An optical encoder at the back of a motor needs a carrier that sets its circuit board and reader true to the shaft. Datum: the motor's rear seat and the shaft axis; mm.
- Seat: 37.5 across, with a raised register 24 across and 0.9 high; M2.5 threads at radius 15.8, at 45° and 225°; screw heads 5 across.
- Board: 43 wide in y, underside 14 above the seat, held by 2.2 tapping screws at (0, ±18). Its holes are too wide to locate it.
- Reader: hangs 10 below the board, 12 wide. It slides in from −x and must stop with its inner face at x −8.5, or its slot meets the disc.
- Code disc: 25.4 across, 7.5 above the seat. Its hub below it is 15 across and reaches down to 2 above the seat; the hub's set screw, 4.8 above the seat, is turned from −x before the board goes in.
- Room: 52 across in y, 18 high.
- Up to 100 °C, hardly any load.
- 30,000 a year.

The reader's position decides the signal, so the bracket locates the reader itself and lets the board follow. I mould it in PBT-GF30, which takes up little moisture and so keeps its size.

The 2 mm base has a 24.2 bore with six small ribs that reach 0.02 past the register's surface. They crush a little and centre the part without play, which a plain bore couldn't do at moulding tolerances.

Two nest walls stand 12 apart beside the reader, each with a stop at x −8.5. They end 6 above the seat, 1.5 below the disc. Their 0.55° draft leaves 0.02 of play on each side of the reader's foot. The stops leave 7 open between them, which clears the hub by 0.6 and lets the key reach its set screw.

Two posts, 5 across and 14 high, carry the board. They are cored from both ends, with a 1.85 hole for the tapping screws. Cheeks 15.2 high guide the board's edges on its way in, with ribs joining them to the posts.

The part in build123d (millimetres):

```python
"""Encoder bracket."""

from build123d import *

EDGE = 0.5
M25_CLEAR = 2.9
SLEEVE_DRAFT = 0.55
PAD_D = 38
REGISTER_D = 24
BRACKET_T = 2
BRACKET_SCREW_AT = 15.8
BRACKET_SCREW_ANGLE = 45
POST_AT, POST_D, POST_H, POST_HOLE = 18, 5, 14, 1.85
CHEEK_W, CHEEK_T, CHEEK_H, RIB_T = 8, 1.8, 15.2, 1.2  # guide the board as its reader slides over the disc
REGISTER_PLAY, CRUSH_RIBS, CRUSH_RIB_D, CRUSH = 0.1, 6, 1.2, 0.02  # the ribs centre the bracket on the seat's register without play
NEST_L, NEST_T, NEST_H, NEST_STOP, NEST_MOUTH = 8.5, 1.5, 4, 1.2, 7  # the nest that stops and squares the reader, 1 before its slot would meet the disc
READER_IN = 8.5
READER_OUT = 19
READER_W = 12
BOARD_W = 43
ON_FLOOR = (Align.CENTER, Align.CENTER, Align.MIN)
HANGING = (Align.CENTER, Align.CENTER, Align.MAX)


def turned(point, degrees):
    return tuple(Vector(*point).rotate(Axis.Z, degrees))[:2]


BRACKET_SCREWS = [turned((BRACKET_SCREW_AT, 0), BRACKET_SCREW_ANGLE + side) for side in (0, 180)]
POSTS = [(0, POST_AT), (0, -POST_AT)]


def drafted(outline, amount, angle, z=0):
    """The outline extruded from height z; its walls lean inward by the angle on the way."""
    with BuildPart() as prism:
        extrude(Plane.XY.offset(z) * outline, amount, dir=(0, 0, 1))
        walls = [face for face in prism.faces() if abs(face.normal_at().Z) < 0.1]
        draft(walls, Plane.XY.offset(z), angle if amount > 0 else -angle)
    return prism.part


def reader_nest():
    """Two walls beside the reader and a stop before each; the draft leaves 0.02 of play on each side of the reader's foot."""
    with BuildSketch() as nest:
        with Locations((NEST_STOP - READER_IN, 0)):
            RectangleRounded(NEST_L + NEST_STOP, READER_W + 2 * NEST_T, 0.5, align=(Align.MAX, Align.CENTER))
        with Locations((-READER_IN, 0)):
            Rectangle(READER_OUT, READER_W, align=(Align.MAX, Align.CENTER), mode=Mode.SUBTRACT)
        Rectangle(PAD_D, NEST_MOUTH, mode=Mode.SUBTRACT)
        chamfer([v for v in nest.vertices().group_by(Axis.X)[0] if abs(v.Y) < (READER_W + NEST_T) / 2], EDGE)
    return [drafted(face, NEST_H, SLEEVE_DRAFT, BRACKET_T) for face in nest.faces()]


guide, nest = BOARD_W / 2 + 0.3, reader_nest()
with BuildPart() as bracket:
    with BuildSketch() as base:
        Circle(PAD_D / 2)
        Rectangle(CHEEK_W + 2, 2 * (guide + CHEEK_T) + 1)
        Circle(REGISTER_D / 2 + REGISTER_PLAY, mode=Mode.SUBTRACT)
        with PolarLocations((REGISTER_D + CRUSH_RIB_D) / 2 - CRUSH, CRUSH_RIBS):
            Circle(CRUSH_RIB_D / 2)
        with Locations(*BRACKET_SCREWS):
            Circle(M25_CLEAR / 2, mode=Mode.SUBTRACT)
    extrude(amount=BRACKET_T)
    add(nest)
    with BuildSketch(Plane.XY.offset(BRACKET_T)):
        with GridLocations(0, 2 * guide + CHEEK_T - 0.3, 1, 2):
            RectangleRounded(CHEEK_W, CHEEK_T, 0.5)
    extrude(amount=CHEEK_H - BRACKET_T, taper=SLEEVE_DRAFT)
    with BuildSketch(Plane.XY.offset(BRACKET_T)):
        with Locations(*POSTS):
            Circle(POST_D / 2)
        with GridLocations(0, POST_AT + guide + 2, 1, 2):
            Rectangle(RIB_T + 0.3, guide - POST_AT - 0.6)
    extrude(amount=POST_H - BRACKET_T, taper=SLEEVE_DRAFT)
    with Locations(*POSTS):
        Cone(POST_HOLE / 2 + 0.3, POST_HOLE / 2 + 0.2, POST_H / 2, align=ON_FLOOR, mode=Mode.SUBTRACT)
        with Locations((0, 0, POST_H)):
            Cone(POST_HOLE / 2 - 0.07, POST_HOLE / 2, POST_H / 2, align=HANGING, mode=Mode.SUBTRACT)

result = bracket.part
```
